Styli are changed by hand or in a rack, and must return to the same place. Design the plate that carries them under the probe.

Datum is the plate's upper face; angles run about its centre.
- The probe's magnet pulls with 80 N across a gap of 0.2. Its round boss, 25 across, reaches 2.3 below the datum and centres the plate roughly.
- Three hardened rollers, 3 x 6, lie radially at radius 18.5, at 0, 120 and 240°, with their axes in the datum. Each meets two balls in the probe.
- A 3 x 10 pin at 180°, radius 18.5, stands 5 proud, so that only one position fits.
- Below, at 10 under the datum, a block 25 across is drawn up by an M5 stud. Styli weigh up to 0.6 kg.
- The rack's lip enters a groove in the rim, which runs from 4 to 6 below the datum and is 2 deep. Pins of 3 mm meet the rim every 90°, starting at 0°. Three 3 mm balls at radius 29, at 90, 210 and 330°, stand on the rack's floor, level with the block's seat.

150 a year.

The magnet has to hold the plate directly, and people handle it daily. Ferritic stainless 430 is magnetic and doesn't rust. It is too soft for the points of contact, so these are left to the hardened rollers and balls.

The plate is turned, then slotted and drilled. A recess of 25.6 x 2.5 takes the magnet's boss. It leaves 0.3 all round, so the boss guides the plate but the rollers alone locate it, and its depth gives the gap of 0.2. Under it 7.5 mm remain for the M5 thread.

The roller slots are 1.5 deep, half a roller, which puts the axes in the upper face. They are 9 long for rollers of 6.

A diameter of 69 leaves 1.95 mm radially between the rack balls' holes and the bottom of the rim's groove. Four notches take the rack's pins. Outside a boss of 34 the underside is set back by 1 mm. The rack balls stand out by just that much, so they end level with the boss.

The part in FreeCAD (millimetres):

```python
"""Stylus plate. Its upper face, the datum, lies at z = -228."""

import FreeCAD as App
import Part
from FreeCAD import Vector

UP = Vector(0, 0, 1)
HERE = [App.Placement()]


def polar(radius, angle, z):
    """A place on a circle about the z axis, its x axis pointing outwards."""
    turn = App.Rotation(UP, angle)
    return App.Placement(turn.multVec(Vector(radius, 0, z)), turn)


GLUE = 0.05
STYLUS_PLATE = 69
STYLUS_PLATE_Z = (-238, -228)
PLATE_RECESS = (25.6, 2.5)
SEAT_ROLLER = (3, 6)
SEAT_CIRCLE = 18.5
KEY_PIN = (3, 10)
KEY_PLACE = polar(SEAT_CIRCLE, 180, STYLUS_PLATE_Z[1])
PLATE_BOSS, PLATE_GROOVE, PLATE_NOTCH = 34, (4, 6, 2), (3.175, 5)  # the groove in its rim: from, to, deep; a notch: wide, high
RACK_BALL, RACK_CIRCLE, ROLLER_SLOT = 3, 29, (9, 3.175)  # groove, notches and balls locate the plate in a changer's rack
SEAT_POINTS = [polar(SEAT_CIRCLE, 120 * k, STYLUS_PLATE_Z[1]) for k in range(3)]
RACK_BALLS = [polar(RACK_CIRCLE, 120 * k - 30, STYLUS_PLATE_Z[0] + 1) for k in range(3)]
PLATE_NOTCHES = [polar(STYLUS_PLATE / 2, 90 * k, STYLUS_PLATE_Z[0]) for k in range(4)]


def rod(spots, d, span):
    """A cylinder along the z axis of each place."""
    cylinder = Part.makeCylinder(d / 2, span[1] - span[0], Vector(0, 0, span[0]))
    return [cylinder.transformed(p.toMatrix()) for p in spots]


def turned(corners):
    """An outline in (radius, z), revolved."""
    points = [Vector(u, 0, v) for u, v in corners]
    face = Part.Face(Part.makePolygon(points + points[:1]))
    return face.revolve(Vector(0, 0, 0), UP, 360)


def slot(long, wide):
    """A slot along x."""
    x, y = (long - wide) / 2, wide / 2
    edges = [
        Part.LineSegment(Vector(-x, -y, 0), Vector(x, -y, 0)).toShape(),
        Part.Arc(Vector(x, -y, 0), Vector(long / 2, 0, 0), Vector(x, y, 0)).toShape(),
        Part.LineSegment(Vector(x, y, 0), Vector(-x, y, 0)).toShape(),
        Part.Arc(Vector(-x, y, 0), Vector(-long / 2, 0, 0), Vector(-x, -y, 0)).toShape(),
    ]
    return Part.Face(Part.Wire(edges))


(low, high), r, boss, (start, end, deep) = STYLUS_PLATE_Z, STYLUS_PLATE / 2, PLATE_BOSS / 2, PLATE_GROOVE
piece = turned([(0, low), (boss, low), (boss, low + 1), (r - 0.5, low + 1), (r, low + 1.5), (r, low + start), (r - deep, low + start), (r - deep, low + end), (r, low + end),
                (r, high - 1), (r - 1, high), (0, high)])

cuts = rod(HERE, PLATE_RECESS[0], (high - PLATE_RECESS[1], high))
cuts += rod([KEY_PLACE], KEY_PIN[0] - 0.02, (-KEY_PIN[1] / 2 - 1, 0))
cuts += rod(HERE, 5, STYLUS_PLATE_Z)  # M5
cuts += rod(PLATE_NOTCHES, PLATE_NOTCH[0], (0, PLATE_NOTCH[1]))
cuts += rod(RACK_BALLS, RACK_BALL + 2 * GLUE, (0, 2))
seat = slot(*ROLLER_SLOT).extrude(Vector(0, 0, -SEAT_ROLLER[0] / 2))
cuts += [seat.transformed(point.toMatrix()) for point in SEAT_POINTS]
for tool in cuts:
    piece = piece.cut(tool)

result = piece.removeSplitter()
Part.show(result)
```
